- Holds one wing of a flapping toy and turns a rod's pull into the beat. The same part should serve left and right, turned end for end.
- Datum: hinge axis, at the plane of the spar; the spar points straight out from it.
- Hinge: 1.5 mm steel pin shared by both rockers; each has 3 mm of it, on its own side of the spar plane.
- Rod pin: 1.2 mm knurled shank, 7.5 mm from the hinge, 54° below the spar. Its shoulder seats 1.2 mm from the spar plane, on the hub's side.
- Spar: 1 mm carbon rod, with a 2.8 mm collar, 1 mm long, fixed 6.5 mm from its inner end.
- A child must be able to release and refit the spar by finger.
- Load: 45 N mm about the hinge, 8 N at the rod pin, 15 beats a second.
- 100,000 a year.

The latch settles the material: it has to bend at every wing change and the rest must survive fatigue, so I choose nylon. The spar slides into a 1.05 mm socket, 6.5 mm deep. A barb below the mouth catches the collar by 0.5 mm. Its strip is 0.7 mm thick and about 5.75 mm long, so snapping the collar in strains the root by 1.5 × 0.7 × 0.5 / 5.75² = 1.6 per cent. The slot above it ends round, and a 2.6 mm ball gives the finger a hold.

The socket tapers from 3 mm at the root to 2.3 mm at the mouth and stands on a gusset; 45 N mm gives about 17 MPa at the root. The lever is 1.8 mm thick and widens to 2.4 mm at the rod pin for grip.

The hub lies wholly on one side of the spar plane, with room cut for its twin on the other. Two identical rockers thus share one pin with both spars in one plane. Only the socket needs a side core.

The model, in build123d:

```python
"""Wing rocker. The spar lies along +x. Turned end for end, it serves both wings: the two hubs share the hinge pin.
The barb on the springy latch holds the spar's collar; a finger on the knob bends it down and lets the wing go."""

from math import acos, atan2, cos, degrees, hypot, radians, sin, tan
from build123d import *

RUN = 0.05
END_PLAY = 0.1
PRESS = 0.04
LAYER_GAP = 0.4
HINGE_PIN = (1.5, 10.6, 2.4)
ROD_PIN = (1.2, 3.5, 2.4)
PIN_LEAD = 0.15
EYE_WALL = 0.8
WEB_THICK = 2.4
ARM_THICK, HUB_D, HUB_LENGTH, ROCKER_ARM, ROCKER_DROOP = 1.8, 3, 3, 7.5, 54
SOCKET_END, SOCKET_DEPTH, SOCKET_D, SOCKET_TIP = 11.5, 6.5, 3, 2.3
GUSSET_AT, GUSSET_END = (6.8, -1.55), 10  # under the socket, from the end of the latch's slot
COLLAR_D, COLLAR = 2.8, 1  # on the spar, between the socket's mouth and the latch's barb
LATCH_ROOT, LATCH_DROP, LATCH_THICK, LATCH_FILLET, BARB, BARB_RAMP = 5.8, 2.5, 0.7, 0.5, 0.5, 40
KNOB_AT, KNOB_D = (14.8, -3.3), 2.6
SPAR_D = 1


def polar(r, angle, about=(0, 0)):
    return (about[0] + r * cos(radians(angle)), about[1] + r * sin(radians(angle)))


def heading(a, b):
    return degrees(atan2(b[1] - a[1], b[0] - a[0]))


BARB_X = SOCKET_END + COLLAR + END_PLAY / 2


def boss(centre, d, start, end, draft=0):
    """A round boss or hole along z, of diameter d at its end."""
    foot = d + 2 * abs(end - start) * tan(radians(draft))
    place = Plane((*centre, start), z_dir=(0, 0, end - start))
    return Solid.make_cone(foot / 2, d / 2, abs(end - start), place) if draft else Solid.make_cylinder(d / 2, abs(end - start), place)


def pin_hole(centre, d, mouth, floor):
    """A hole along z from mouth to floor, with a lead-in as deep as a pin's point."""
    place = Plane((*centre, mouth), z_dir=(0, 0, floor - mouth))
    return boss(centre, d, mouth, floor) + Solid.make_cone(d / 2 + PIN_LEAD, d / 2, 2 * PIN_LEAD, place)


def link(a, da, b, db):
    """The outline round two circles."""
    turn = degrees(acos((da - db) / 2 / hypot(b[0] - a[0], b[1] - a[1])))
    way = heading(a, b)
    with BuildSketch() as s:
        with BuildLine():
            ThreePointArc(polar(da / 2, way + turn, a), polar(da / 2, way + 180, a), polar(da / 2, way - turn, a))
            Line(polar(da / 2, way - turn, a), polar(db / 2, way - turn, b))
            ThreePointArc(polar(db / 2, way - turn, b), polar(db / 2, way, b), polar(db / 2, way + turn, b))
            Line(polar(db / 2, way + turn, b), polar(da / 2, way + turn, a))
        make_face()
    return s.sketch


def spar_socket():
    """The room of the socket, a slip fit."""
    return Rot(0, 90, 0) * pin_hole((0, 0), SPAR_D + RUN, SOCKET_END, SOCKET_END - SOCKET_DEPTH)


lug, eye = polar(ROCKER_ARM, -ROCKER_DROOP), ROD_PIN[0] + 2 * EYE_WALL
under, point = -LATCH_DROP - LATCH_THICK, BARB - COLLAR_D / 2
ramp = polar(KNOB_D, -BARB_RAMP, (BARB_X + 0.2, point))
with BuildPart() as p:
    with BuildSketch() as s:  # lever, latch and gusset; the slot over the latch ends round
        Polygon((0, 0), polar(eye / 2, -ROCKER_DROOP - 90, lug), (LATCH_ROOT, lug[1]), (LATCH_ROOT, under), (KNOB_AT[0], under), ramp, (BARB_X + 0.2, point), (BARB_X, point),
                (BARB_X, -LATCH_DROP), (GUSSET_AT[0], -LATCH_DROP), GUSSET_AT, (GUSSET_END, -SPAR_D / 2), (LATCH_ROOT, ARM_THICK / 2), (0, ARM_THICK / 2), align=None)
        fillet([v for v in s.vertices() if LATCH_ROOT - 0.01 < v.X < GUSSET_AT[0] + 0.01 and under - 0.01 < v.Y < 0], LATCH_FILLET)
    extrude(amount=ARM_THICK / 2, both=True)
    add(boss(lug, eye + 0.1, -WEB_THICK / 2, WEB_THICK / 2))
    add(boss((0, 0), HUB_D + LAYER_GAP, END_PLAY / 2, -ARM_THICK), mode=Mode.SUBTRACT)  # room for the other rocker's hub
    add(boss((0, 0), HUB_D, END_PLAY / 2, HUB_LENGTH))
    with BuildSketch(Plane.XY.offset(ARM_THICK / 2)):  # rib from hub to lever
        add(link((0, 0), HUB_D - 1, polar(ROCKER_ARM / 2, -ROCKER_DROOP + 15), 1))
    extrude(amount=1)
    with Locations(KNOB_AT):
        Sphere(KNOB_D / 2)
    with BuildSketch():  # tapered spar socket
        Polygon((2, 0), (SOCKET_END, 0), (SOCKET_END, SOCKET_TIP / 2), (LATCH_ROOT - 1, SOCKET_D / 2), (2, 0.5), align=None)
    revolve(axis=Axis.X)
    add(spar_socket(), mode=Mode.SUBTRACT)
    add(pin_hole((0, 0), HINGE_PIN[0] + RUN, HUB_LENGTH, 0), mode=Mode.SUBTRACT)
    add(pin_hole(lug, ROD_PIN[0] - PRESS, WEB_THICK / 2, -WEB_THICK / 2), mode=Mode.SUBTRACT)

result = p.part
```
